This upright joins a bench robot's base to the left end of its cross beam. 300 a year, indoors, painted.

Datum: the plane of the base foot's and beam's end faces. Positions are (forward of the rear panel, above the bench), mm.

- Base foot: M8 at (12 and 93, 45 and 135); 5 mm dowels at (73,135), (12,58).
- Beam: M5 at (12 and 55, 427 and 537); dowels at (65,427), (65,537).
- Belt-tension screw, M4, from outside: (59.5,482).
- Two bumpers, M4, inside: (100,471), (100,493).
- Rubber foot, M6, below: 40 forward, 10 outside the plane, 20 above the bench.
- Outer cover, M4: (7 and 98, 90, 250 and 500).
- Spare covered way for leads, with 20 mm openings at (35,88), (35,521).
- Inside the plane, 20 mm is free between heights 165 and 409.
- Drive force: 125 N sideways at 482.

Base and beam end in one plane, so one flat face with dowel holes sets the beam's place. That asks for a milled piece: 6061-T6, 105 mm deep and 535 tall, in three set-ups (outer face, inner face, and the lower end for the rubber foot's thread), then powder coated. The joint faces, dowel holes and threads are masked: a coat of 0.06 mm would narrow the dowel holes to 4.98 mm.

It is 20 mm thick at the joints. Between base and beam it steps inward to 30 mm, which stiffens it sideways. A pocket 77 x 215 mm and 24 deep takes weight out there and leaves a 6 mm floor.

A groove 26 x 14 mm in the outer face forms the way for leads. Strength isn't critical: 125 N x 347 mm above the top foot bolts is 43 N m, and between the groove, the bolts' sunk heads and a dowel hole 46 mm of full thickness remain there: 3,070 mm³, so 14 MPa.

All screw heads from outside are sunk, so the cover lies flat. The dowel holes are 5.1 mm, a slip fit.

CAD program (FreeCAD, mm):

```python
"""Left column. The plane of the joints is x = -270, and outside is toward -x; y runs backward, with the rear panel at y = 619; z is the height above the bench."""

import FreeCAD as App
import Part
from FreeCAD import Vector

DOWN = Vector(0, 0, -1)
PITCH = {3: 0.5, 4: 0.7, 5: 0.8, 6: 1, 8: 1.25, 10: 1.5}  # ISO metric coarse
CORE = {3: 2.5, 4: 3.3, 5: 4.2, 6: 5, 8: 6.8, 10: 8.5}
CLEAR = {3: 3.4, 4: 4.5, 5: 5.5, 6: 6.6, 8: 9}
COUNTERBORE = {3: 6.5, 4: 8, 5: 9.5, 8: 14}
LEAD_IN = 0.4
DOWEL_ROOM = 7.5
DOWEL_SLIP = 5.1  # the reamed hole that slips over a dowel's free end


def grid(xs, ys, zs=(0,)):
    return [(x, y, z) for x in xs for y in ys for z in zs]


def pair(half, middle=0):
    return (middle - half, middle + half)


def level(points, x):
    """The same pattern on another face."""
    return [(x, p[1], p[2]) for p in points]


HALF_W, FLOOR, DECK = 270, 20, 165
REAR = 619
BEAM_L = 540
MID_WEB = 3.5
BEAM_END_HOLES, BEAM_DOWELS = grid([BEAM_L / 2], pair(55), (-14, -57)), grid([BEAM_L / 2], pair(55), [-4])
TENSION_T = 12
TENSION_Z = -MID_WEB - TENSION_T / 2
BUFFER_YS = pair(11)
X_BUFFER_Z = 31
COVER_W = 146
X_SEAT = 550
X_HEIGHT = 482
X_FRAME = App.Placement(Vector(0, X_SEAT, X_HEIGHT), App.Rotation(Vector(1, 0, 0), 90))
END_GRIP, TENSION_GRIP = 6.5, 8  # metal under the heads of the beam's and the tension screws
COLUMN_T = 20
COLUMN_STEP = 10
COLUMN_Y = 514
COLUMN_OUT, COLUMN_MID = HALF_W + COLUMN_T, (COLUMN_Y + REAR) / 2
BEAM_LOW, BEAM_TOP = pair(COVER_W / 2, X_HEIGHT)
DUCT_Y, DUCT_W, DUCT_D, DUCT_ZS, DUCT_HOLE, DUCT_WIDE = 584, 26, 14, (88, 521), 20, (180, 395)
COLUMN_BOLTS = grid([COLUMN_OUT], pair(40.5, COLUMN_MID), (45, 135))
COLUMN_COVER_HOLES = grid([COLUMN_OUT], pair(45.5, COLUMN_MID), (90, 250, 500))
COLUMN_DOWELS = [(HALF_W, 546, 135), (HALF_W, 607, 58)]
REAR_FOOT_HOLES = grid(pair(HALF_W + COLUMN_T / 2), [579], [FLOOR])  # under the columns


def drilled(points, way, d, depth):
    """Holes that open toward way."""
    return [Part.makeCylinder(d / 2, depth, Vector(*p), -way) for p in points]


def tapped(points, way, m, depth):
    """Blind threads, with the tap drill three pitches deeper."""
    return drilled(points, way, CORE[m], depth + 3 * PITCH[m]) + drilled(points, way, m, depth)


def reamed(points, way, d, depth):
    """A fit, with its lead-in chamfer."""
    lead_ins = [Part.makeCone(d / 2 + LEAD_IN, d / 2, LEAD_IN, Vector(*p), -way) for p in points]
    return drilled(points, way, d, depth) + lead_ins


def located(points, way, depth=DOWEL_ROOM):
    """Holes that slip over the dowels of another piece."""
    return reamed(points, way, DOWEL_SLIP, depth)


def sunk(points, way, m, depth, through):
    """Clearance holes with counterbores for socket screws."""
    return drilled(points, way, CLEAR[m], through) + drilled(points, way, COUNTERBORE[m], depth)


def slab(x, y, z, radius=0):
    """A box between its faces, with its edges along x rounded."""
    box = Part.makeBox(abs(x[1] - x[0]), abs(y[1] - y[0]), abs(z[1] - z[0]), Vector(min(x), min(y), min(z)))
    if radius:
        box = box.makeFillet(radius, [e for e in box.Edges if e.BoundBox.XLength > 1])
    return box


def from_module(frame, points):
    return [tuple(frame.multVec(Vector(*p))) for p in points]


side = -1

out, x = Vector(side, 0, 0), side * COLUMN_OUT
post = slab((side * HALF_W, x), (COLUMN_Y, REAR), (FLOOR, BEAM_TOP))
post = post.fuse(slab((side * (HALF_W - COLUMN_STEP), x), (COLUMN_Y, REAR), (DECK + 1, BEAM_LOW - 1)))
post = post.removeSplitter()

cuts = [
    # cable duct
    slab((x, x - side * DUCT_D), pair(DUCT_W / 2, DUCT_Y), (DUCT_ZS[0] - 14, DUCT_ZS[1] + 14), 7),
    # lightening pocket
    slab((x, x - side * (DUCT_D + COLUMN_STEP)), (COLUMN_Y + 14, REAR - 14), DUCT_WIDE, 7),
]
cuts += drilled(grid([x], [DUCT_Y], DUCT_ZS), out, DUCT_HOLE, COLUMN_T)
cuts += sunk(level(COLUMN_BOLTS, x), out, 8, 9, COLUMN_T)
cuts += sunk(level(from_module(X_FRAME, BEAM_END_HOLES), x), out, 5, COLUMN_T - END_GRIP, COLUMN_T)
cuts += located(level(COLUMN_DOWELS + from_module(X_FRAME, BEAM_DOWELS), side * HALF_W), -out)
cuts += tapped([REAR_FOOT_HOLES[0]], DOWN, 6, 10)
cuts += tapped(level(COLUMN_COVER_HOLES, x), out, 4, 9)
cuts += tapped(from_module(X_FRAME, grid([side * HALF_W], BUFFER_YS, [X_BUFFER_Z])), -out, 4, 7)
cuts += sunk([(x, X_SEAT - TENSION_Z, X_HEIGHT)], out, 4, COLUMN_T - TENSION_GRIP, COLUMN_T)
for tool in cuts:
    post = post.cut(tool)

result = post.removeSplitter()
Part.show(result)
```
